The supply hose of an egg lifter ends in a brass push-in fitting with an R1/2 taper thread, 13 mm long. The lifter offers a moulded polycarbonate post with a parallel G1/2 thread, 12 mm long, above a 25 mm flange with a flat seal, 21 × 25 × 1.5. Design the piece between them. 2,000 a year.

The taper thread must not load the plastic. The piece must also limit the air drawn to 2 l/s at 20 kPa, so that a release valve below it can overcome the blower. It should still pass more than ten open 1 mm holes do.

A tug of 100 N may act sideways, 44.5 mm above its lower face. A moving rocker comes within 18 mm of the post's axis. Staff change the fitting with spanners, and everything gets wet.

A taper thread wedges its socket open, so that joint belongs in metal. I use C360 brass, turned from 27 mm hexagon bar and chrome-plated. The hexagon gives the spanner its flats, and its corners, 15.6 mm from the axis, clear the rocker.

Both ends have the same G1/2 socket, 12.5 mm deep. The post enters 10.5 mm when the seal is seated, so the lower face bears on the seal and not on the thread's end. The fitting's taper has room to tighten above. Each thread ends in a 21.4 mm relief, 3 mm long, which leaves 2.8 mm of wall at the flats.

In a length of 27 mm, 2 mm remain between the sockets as a web. A 4 mm hole through it limits the air: 183 m/s × 12.6 mm² × about 0.75 = 1.7 l/s at 20 kPa. Its area also exceeds the 7.9 mm² of ten open holes.

The model, in OpenSCAD:

```openscad
// Adapter. Hexagon socket, ISO 228 G1/2 at both ends; the web between them holds the orifice.

$fn = 96;
eps = 0.01;

G_HALF = 20.955;
ADAPTER_AF = 27;
ADAPTER_L = 27;
ADAPTER_LEAD = 0.4;
HEX_LAND = 0.2;
SOCKET_L = 12.5;  // the same at both ends
SOCKET_RELIEF_D = 21.4;
SOCKET_RELIEF_L = 3;
ORIFICE_D = 4;  // passes 1.7 l/s at 0.2 bar, so that the open vent leaves under 4 mbar on the cups

// A hexagon with its corners turned off at 30 degrees at both ends.
module hexagon(across, height) {
    drop = across / 4 * tan(30);
    face = across / 2 - HEX_LAND;
    intersection() {
        cylinder(r = across / 2 / cos(30), h = height, $fn = 6);
        rotate_extrude()
            polygon([
                [0, 0],
                [face, 0],
                [face + across / 4, drop],
                [face + across / 4, height - drop],
                [face, height],
                [0, height]
            ]);
    }
}

end = [
    [G_HALF / 2 + ADAPTER_LEAD + eps, -eps],
    [G_HALF / 2, ADAPTER_LEAD],
    [G_HALF / 2, SOCKET_L - SOCKET_RELIEF_L],
    [SOCKET_RELIEF_D / 2, SOCKET_L - SOCKET_RELIEF_L],
    [SOCKET_RELIEF_D / 2, SOCKET_L],
    [ORIFICE_D / 2, SOCKET_L]
];

difference() {
    hexagon(ADAPTER_AF, ADAPTER_L);
    rotate_extrude()
        polygon(concat(
            [[0, -eps]],
            end,
            [for (i = [len(end) - 1 : -1 : 0]) [end[i][0], ADAPTER_L - end[i][1]]],
            [[0, ADAPTER_L + eps]]
        ));
}
```
